Base panel of a small indoor cargo robot. Datum: its centre, y to the rear.

- Tabs 3 mm thick enter from above. Walls: 243.5 mm out on all four sides, 40 long at ±60 and ±170. Ribs, 30 long: on x = ±90 at y = ±45, ±150; on y = 0 at x = ±45, ±170. Camera supports, 15 long: (±23.5, -227).
- M8 rods: (±228, ±228). M4 drive screws: x = ±185, y = ±152, ±218. M3 circuit board screws: x = ±60, y = 155, 235.
- Grommets for 20 mm holes: (±176.4, ±126). Tied 3 mm cables: (±145, ±126). Cable opening, 40 mm: (200, -60).
- Strapped down: battery 74 wide (190, 45), connector 16 wide (122, 91), fuse 14 wide (120, 165).

Each wheel pushes up with 26 N, 46.5 mm outboard of its screws. Dry rooms. Outline within 550 mm square. 20 a year.

Thirty tab slots and many holes in one flat panel, 20 times a year, suit laser cutting: every feature is a through cut and no tool is needed. I use 3 mm MDF, which is light and glues well to the tabs.

The outline is 500 mm square. That leaves 4.9 mm of board outside the wall slots, so they stay closed. Slots are 3.2 mm wide and 0.6 mm longer than their tabs, to let all thirty enter together.

Holes are clearance size: 8.5 mm for the rods, 4.5 mm for M4 and 3.4 mm for M3. Battery, connector, fuse and motor cables are each held by a band through a pair of slots, so they need no holders. The battery's slots are 22 mm long for a 20 mm strap; the others are 4.5 mm long for 2.5 mm cable ties. The wheel loads enter near the walls, whose glued tabs stiffen the thin panel.

The part in CadQuery (millimetres):

```python
"""Floor."""

import cadquery as cq

T = 3  # MDF
PLAY, END_PLAY = 0.2, 0.6  # a slot is so much wider, and so much longer, than its tab; the width is set by a trial joint
SLOT = T + PLAY
LONG_TAB, SHORT_TAB = 40, 30
DECK = 500  # side of the square
DUCT_AT, DUCT_D = (200, -60), 40  # cable opening
BOX = 490
INSIDE = BOX - 2 * T
WALL_AT = (BOX - T) / 2
WALL_TABS = (-170, -60, 60, 170)  # the same on all four sides
RIB_X = 90
LONG_RIB_TABS = (-150, -45, 45, 150)
CROSS_RIB_TABS = (-170, -45, 45, 170)
ROD_AT = 228
ROD_HOLE = 8.5
TRACK, WHEELBASE = 463, 370
LEADS_AT = 34.6
WHEEL_AT = 20.5  # from the motor's face to the wheel's middle
MOTOR_X = TRACK / 2 - WHEEL_AT
GROMMET_AT, CABLE_TIE_X, CABLE_D = (MOTOR_X - LEADS_AT, 126), 145, 3  # the motor's cable on the floor
GROMMET_HOLE = 20
BOLT_AT, BOLT_Y = 26, 33  # behind the motor's face; to each side
M3_HOLE = 3.4
M4_HOLE = 4.5
CHEEK_X = 23.5
CHEEK_L = 30
CHEEK_FOOT = 15
BOARD_Y = 195
BOARD_HOLES = (120, 80)
BATTERY, BATTERY_AT = (74, 70, 20), (190, 45)
CONNECTOR, CONNECTOR_AT = (16, 24, 8), (122, 85)  # plug and socket, mated, with finger room on both sides
CONNECTOR_TIE_AT = (CONNECTOR_AT[0], CONNECTOR_AT[1] + 6)  # round the socket only, so that the battery's plug pulls out
FUSE, FUSE_AT = (14, 32, 14), (120, 178)
FUSE_TIE_AT = (FUSE_AT[0], FUSE_AT[1] - 13)  # clear of the holder's cap
STRAP_W = 20
TIE_W = 2.5
SIDES = (-1, 1)


def slots(body, points, length, along_y=False):
    size = (length + END_PLAY, SLOT)
    if along_y:
        size = size[::-1]
    return body.pushPoints(points).rect(*size).cutBlind(T)


def holes(body, points, d):
    return body.pushPoints(points).circle(d / 2).cutBlind(T)


def band_slots(body, at, across, width, turn=0):
    """Two slots for a strap or tie that goes round something of this size."""
    tool = (
        cq.Workplane("XY", origin=(at[0], at[1], 0))
        .transformed(rotate=(0, 0, turn))
        .rarray(across + T, 1, 2, 1)
        .rect(T, width + 2)
        .extrude(T)
    )
    return body.cut(tool)


def deck():
    """The square panel, slotted for the walls, with the rod holes and the cable opening."""
    body = cq.Workplane("XY").rect(DECK, DECK).extrude(T)
    body = slots(body, [(x, s * WALL_AT) for x in WALL_TABS for s in SIDES], LONG_TAB)
    body = slots(body, [(s * WALL_AT, y) for y in WALL_TABS for s in SIDES], LONG_TAB, along_y=True)
    body = holes(body, [(s * ROD_AT, e * ROD_AT) for s in SIDES for e in SIDES], ROD_HOLE)
    return holes(body, [DUCT_AT], DUCT_D)


def box_deck():
    body = deck()
    body = slots(body, [(x, 0) for x in CROSS_RIB_TABS], SHORT_TAB)
    return slots(body, [(s * RIB_X, y) for y in LONG_RIB_TABS for s in SIDES], SHORT_TAB, along_y=True)


GROMMETS = [(s * GROMMET_AT[0], e * GROMMET_AT[1]) for s in SIDES for e in SIDES]
CABLE_TIES = [(s * CABLE_TIE_X, e * GROMMET_AT[1]) for s in SIDES for e in SIDES]

floor = box_deck()
# Holes for the drives, the camera holder and the electrics
bolts = [
    (s * (MOTOR_X - BOLT_AT), e * WHEELBASE / 2 + b * BOLT_Y)
    for s in SIDES
    for e in SIDES
    for b in SIDES
]
floor = holes(floor, bolts, M4_HOLE)
floor = holes(floor, GROMMETS, GROMMET_HOLE)
for at in CABLE_TIES:
    floor = band_slots(floor, at, 2 * CABLE_D, TIE_W, turn=90)
board_holes = [
    (s * BOARD_HOLES[0] / 2, BOARD_Y + e * BOARD_HOLES[1] / 2) for s in SIDES for e in SIDES
]
floor = holes(floor, board_holes, M3_HOLE)
floor = slots(floor, [(s * CHEEK_X, (CHEEK_L - INSIDE) / 2) for s in SIDES], CHEEK_FOOT, along_y=True)
floor = band_slots(floor, BATTERY_AT, BATTERY[0], STRAP_W)
floor = band_slots(floor, CONNECTOR_TIE_AT, CONNECTOR[0], TIE_W)
floor = band_slots(floor, FUSE_TIE_AT, FUSE[0], TIE_W)

result = floor
```
